We need a cam that opens and closes one set of contacts in a transfer switch by force in both directions, with no return spring.

The shaft is a 19 mm hexagon. Two rollers, 12 mm across, sit in one sliding frame on opposite sides of the shaft, with their axes 122 mm apart. The closing roller's axis stands 36 mm from the shaft's axis when open and 86 mm when closed. The frame's side plates are 6.6 mm apart.

The shaft turns in two steps of 90 degrees. In one the cam moves the frame; in the other the frame must stand still. A second set of contacts does the reverse, ideally with the same part.

Each step takes about 45 ms, so weight counts. Working torque is 35 N·m, and 116 N·m if the motor stalls. Swing room: 100 mm radius. 400 a year.

To push both ways, the cam must fill the space between the rollers at every angle. So its outline rises over 90 degrees, dwells, falls over the opposite 90 and dwells again. The radii on opposite sides always add up to 122 mm. The outline is set back by the roller's 6 mm radius plus 0.1 mm of play.

The rise is harmonic, so the contacts' speed builds up from zero and falls back to zero. At mid-stroke it gives 50 mm per radian, so 35 N·m pushes with 700 N.

C45 plate, 6 mm thick, leaves 0.3 mm to each side plate. The blank is laser cut; track and bore are milled in one set-up, so that they stay true to each other, and the hexagon is broached to 19.1 mm. It is then hardened against the rollers.

Two 36 mm windows lighten the large lobe, and two 6.6 mm holes hold the cam for machining. Turned over, it serves the second set.

The part in build123d (millimetres):

```python
"""Deck cam. Of constant width between the yoke's rollers, so it opens as positively as it closes.
It dwells for one step and moves the carrier in the other; turned over, it serves the second deck."""

from math import atan, cos, degrees, radians, sin
from build123d import *

STROKE = 50
STEP = 90
HEX = 19
HEX_HOLE = HEX + 0.1
CAM_R = 36
CAM_T = 6
CAM_PLAY = 0.1
ROLLER_D = 12
CAM_FIXINGS = [(-46, 46), (14, -14)]  # tooling holes
CLEAR = {3: 3.4, 4: 4.5, 5: 5.5, 6: 6.6, 8: 9, 10: 11, 12: 13.5}
CUT = Mode.SUBTRACT


def polar(r, angle):
    return (r * cos(radians(angle)), r * sin(radians(angle)))


def discs(places, d):
    with BuildSketch() as sketch:
        with Locations(*places):
            Circle(d / 2)
    return sketch.sketch


def hexagon(flats):
    with BuildSketch() as sketch:
        RegularPolygon(flats / 2, 6, major_radius=False)
    return sketch.sketch


def pierce(sketch):
    """Cuts the sketch right through the piece that is being built."""
    extrude(sketch, 1000, both=True, mode=CUT)


def cam_flank(start, way):
    """A harmonic rise (1) or fall (-1) over one step: where the roller touches the cam."""
    points = []
    for angle in range(0, STEP + 1, 3):
        phase = radians(180 * angle / STEP)
        r = CAM_R + STROKE * (1 - way * cos(phase)) / 2
        lean = degrees(atan(way * STROKE * 90 / STEP * sin(phase) / r))
        points.append(Vector(polar(r, start + angle)) - Vector(polar(ROLLER_D / 2 + CAM_PLAY, start + angle - lean)))
    return points


rise, fall = cam_flank(0, 1), cam_flank(180, -1)
with BuildPart() as piece:
    with BuildSketch():
        with BuildLine():
            Spline(*rise)
            RadiusArc(rise[-1], fall[0], -rise[-1].length)
            Spline(*fall)
            RadiusArc(fall[-1], rise[0], -rise[0].length)
        make_face()
    extrude(amount=CAM_T / 2, both=True)
    pierce(hexagon(HEX_HOLE))
    pierce(discs([polar(46, 135 + s * 32) for s in (-1, 1)], 36))
    pierce(discs(CAM_FIXINGS, CLEAR[6]))

result = piece.part
```
